A toy is driven by the shake of an off-centre weight on an upright motor. This part holds the motor's front end in the upper half of the toy's box. Origin: motor axis at the can's front face; y rear, z up, mm.

- Can: Ø20, flats 15 apart front and rear; nose Ø6, 1.6 high. A lower pocket pushes it upward.
- Two screw posts end at (±13.7,-5,-7.7) and take 2.2 mm screws from below.
- Two M2 nuts sit in pockets open downward at (±16.5,13.2,-7.7). They must not be pushed out when the battery door's screws are driven; the screws' tips pass 0.7 below that level.
- The weight turns from z 2.6 upward, at up to 10.7 radius, and pulls sideways with 3 N at z 7.
- A wall stands 16.6 behind the axis.
- No play at the can: it would rattle.

One ABS moulding does both jobs: a cup over the can's front and four ears at the level of the posts and nuts.

The cup covers about 9 mm of the can. Four crush ribs inside stand 0.15 mm into it, two on the front flat and two pushing against them, so normal spread in can size leaves no play. The ribs end in cones that lead the can in. The 1 mm roof clamps the can endwise and stays 1.6 mm below the weight, with a 6.3 mm hole for the nose.

The ears are 1.6 mm thick and 5.6 mm wide. Two take the screws. The other two close the nut pockets from below, with 2.4 mm holes for the door screws' tips. These arms have no screw of their own, so a 1.2 mm gusset ties each to the cup against the screwdriver's push.

The part in build123d (millimetres):

```python
"""Motor retainer. A cup over the motor's front, screwed to two posts; its two ribbed arms back the door's nuts.

The part's origin lies on the motor's axis, 29.6 below the can's front face (MOTOR_Z). POSTS and TABS count y from 6.5 behind the axis.
"""

from math import atan2, cos, degrees, hypot, radians, sin, tan
from build123d import *

WALL, RIB, DRAFT = 1.2, 1, 0.6
BOX_W = 56
MOTOR_Y = -6.5
CLEAR_D = 2.4
POST_R, POST_ANGLE = 14.6, 20  # two screw posts, ahead of the motor's axis
POST_Z = 21.9
EAR_T = 1.6
EAR_W = 5.6
POSTS = [(side * POST_R * cos(radians(POST_ANGLE)), MOTOR_Y - POST_R * sin(radians(POST_ANGLE))) for side in (1, -1)]
CRUSH, CRUSH_R, CRUSH_LEAD, POCKET_PLAY = 0.15, 0.6, 2.5, 0.25  # crush ribs stand CRUSH into the can
TAB_X = 16.5
TAB_Y = 6.7
TABS = [(TAB_X, TAB_Y), (-TAB_X, TAB_Y)]
NUT_AF = 4
MOTOR_D = 20
MOTOR_FLATS = 15
MOTOR_L = 25
NOSE_D = 6
SEAT_Z = 4.6
MOTOR_Z = SEAT_Z + MOTOR_L
CAN_GRIP = 4.5
CAN_RIB_X = 4
CAN_RIB_ANGLE = 35
UP = (Align.CENTER, Align.CENTER, Align.MIN)


def lean(height, angle):
    return height * tan(radians(angle))


def level(z):
    return Plane.XY.offset(z)


def motor_outline(play):
    with BuildSketch() as outline:
        Circle(MOTOR_D / 2 + play)
        Rectangle(2 * MOTOR_D, MOTOR_FLATS + 2 * play, mode=Mode.INTERSECT)
    return outline.sketch


def crush_rib(length, lead=CRUSH_LEAD):
    """A round rib that stands on z = 0 and ends in a cone, which leads the part in."""
    with BuildPart() as rib:
        top = CRUSH_R - lean(length / 2, DRAFT)
        Cone(2 * CRUSH_R - top, top, length, align=UP)
        with Locations((0, 0, length)):
            Cone(top, 0.15, lead, align=UP)
    return rib.part


def can_ribs():
    """Where the crush ribs stand round the motor's axis: two on the front flat, and two that push the can against these."""
    flat, reach = MOTOR_FLATS / 2 + CRUSH_R - CRUSH, MOTOR_D / 2 + CRUSH_R - CRUSH
    return [(side * x, y) for x, y in [(CAN_RIB_X, -flat), (reach * cos(radians(CAN_RIB_ANGLE)), reach * sin(radians(CAN_RIB_ANGLE)))] for side in (1, -1)]


foot, ears = POST_Z - EAR_T, [(x, y - MOTOR_Y) for x, y in POSTS + TABS]
with BuildPart() as gusset:
    with BuildSketch(Plane.XZ):
        Polygon((MOTOR_D / 2, POST_Z), (hypot(*ears[2]) - NUT_AF + 0.4, POST_Z), (MOTOR_D / 2, MOTOR_Z - 1), align=None)
    extrude(amount=WALL, both=True)
    with BuildSketch(level(POST_Z)):
        Rectangle(BOX_W, WALL)
    extrude(amount=MOTOR_Z - POST_Z, taper=DRAFT, mode=Mode.INTERSECT)
with BuildPart() as retainer:
    extrude(level(foot) * motor_outline(POCKET_PLAY + RIB + 0.2), MOTOR_Z + RIB - foot, taper=DRAFT)
    fillet(retainer.edges().group_by(Axis.Z)[-1], 0.6)
    for ear in ears:
        with BuildSketch(level(foot)):
            SlotCenterPoint((ear[0] * 0.7, ear[1] * 0.7), ear, EAR_W)
        extrude(amount=EAR_T, taper=1)
    with Locations(*[Rot(0, 0, degrees(atan2(y, x))) for x, y in ears[2:]]):
        add(gusset.part)
    extrude(level(MOTOR_Z) * motor_outline(POCKET_PLAY), foot - MOTOR_Z, taper=-DRAFT, mode=Mode.SUBTRACT)
    extrude(level(foot) * motor_outline(POCKET_PLAY + 0.5), 1, taper=30, mode=Mode.SUBTRACT)
    with Locations(*[(x, y, MOTOR_Z) for x, y in can_ribs()]):
        add(crush_rib(CAN_GRIP + 0.8), rotation=(180, 0, 0))
    with Locations((0, 0, MOTOR_Z + RIB)):
        Hole(NOSE_D / 2 + 0.15)
    with Locations(*[(x, y, POST_Z) for x, y in ears]):
        Hole(CLEAR_D / 2)

result = retainer.part
```
